Rollers carry a crawling dredger on the lower run of its rubber belts. We need 360 a year.

What the roller meets, measured from its mid-plane and its axis:
- a fixed axle with two bearings, 20 × 47 × 14, whose inner faces lie at ±16;
- two seals, 20 × 47 × 7, pressed in outside the bearings from ±32.5, with circlips on the axle between them;
- the belt's inner face, 43 below the axis;
- the belt's guide lugs, 14 high, which run at 11 to 21 on both sides of the middle;
- frame plates at ±42.

A stone under the belt can put half the machine, 1.7 kN, on one roller; allow 2.4 kN, for jolts. It runs in silty water with grease inside, and the belt rubs its treads constantly.

The axle's height fixes the treads at 86 across. Everything else follows from the lugs and the bearings.

The roller is turned from 420 stainless bar. Bare stainless suits treads from which the belt would soon rub any paint.

A waist of 56 between −23 and +23 lets the lugs through with 1 under their tips and 2 beside them. Two treads, each 17 wide, are left outside them. The roller is 80 long, which keeps 2 to each frame plate.

Each end is bored to 46.99, a light press for the 47 bearing and its seal. Between the seats a bore of 40 leaves shoulders of 3.5 for the outer rings and a room for grease. The wall at the waist is then 8, and 4.5 where the waist reaches over the bearings, ample for 2.4 kN. Boring from both ends needs a second chucking, so bored soft jaws hold the finished tread and keep the seats in line.

The model, in FreeCAD:

```python
"""Roller."""

import math
import FreeCAD as App
import Part
from FreeCAD import Vector

EDGE = 0.5  # lead-in on turned edges
SEAT = 0.01
CLIP_ROOM = 2
B6204 = (20, 47, 14)
WHEEL_SEAL = (20, 47, 7)
HORN_GAP, HORN_T, HORN_H = 22, 10, 14  # guide lugs
ROLLER_D = 86
ROLLER_SEAT = 16


def steps(start, *lands, bore=False):
    """Corners (r, z) of a stepped outside or bore: each land is (diameter, the z where it ends); edges are broken."""
    out, way = [], -1 if bore else 1
    for k, (d, end) in enumerate(lands):
        before = way * (d - lands[k - 1][0]) / 2 if k else EDGE
        after = way * (d - lands[k + 1][0]) / 2 if k + 1 < len(lands) else EDGE
        r, a, b = d / 2, min(before, EDGE), min(after, EDGE)
        out += [(r - way * a, start), (r, start + a)] if a > 0 else [(r, start)]
        out += [(r, end - b), (r - way * b, end)] if b > 0 else [(r, end)]
        start = end
    return [p for k, p in enumerate(out) if not k or math.dist(p, out[k - 1]) > 1e-6]


def half_section(outside, bore):
    """The face that is revolved for a turned piece."""
    corners = [Vector(r, 0, z) for r, z in outside + bore[::-1]]
    return Part.Face(Part.makePolygon(corners + corners[:1]))


def wheel_bore(seat):
    half = seat + B6204[2] + CLIP_ROOM + WHEEL_SEAL[2] + 1
    return steps(-half, (B6204[1] - SEAT, -seat), (40, seat), (B6204[1] - SEAT, half), bore=True)


ROLLER_BORE = wheel_bore(ROLLER_SEAT)
ROLLER_WAIST = HORN_GAP / 2 + HORN_T + 2
ROLLER_OUTSIDE = steps(ROLLER_BORE[0][1], (ROLLER_D, -ROLLER_WAIST), (ROLLER_D - 2 * HORN_H - 2, ROLLER_WAIST), (ROLLER_D, ROLLER_BORE[-1][1]))

roller = half_section(ROLLER_OUTSIDE, ROLLER_BORE).revolve(Vector(0, 0, 0), Vector(0, 0, 1), 360)

result = roller
Part.show(result)
```
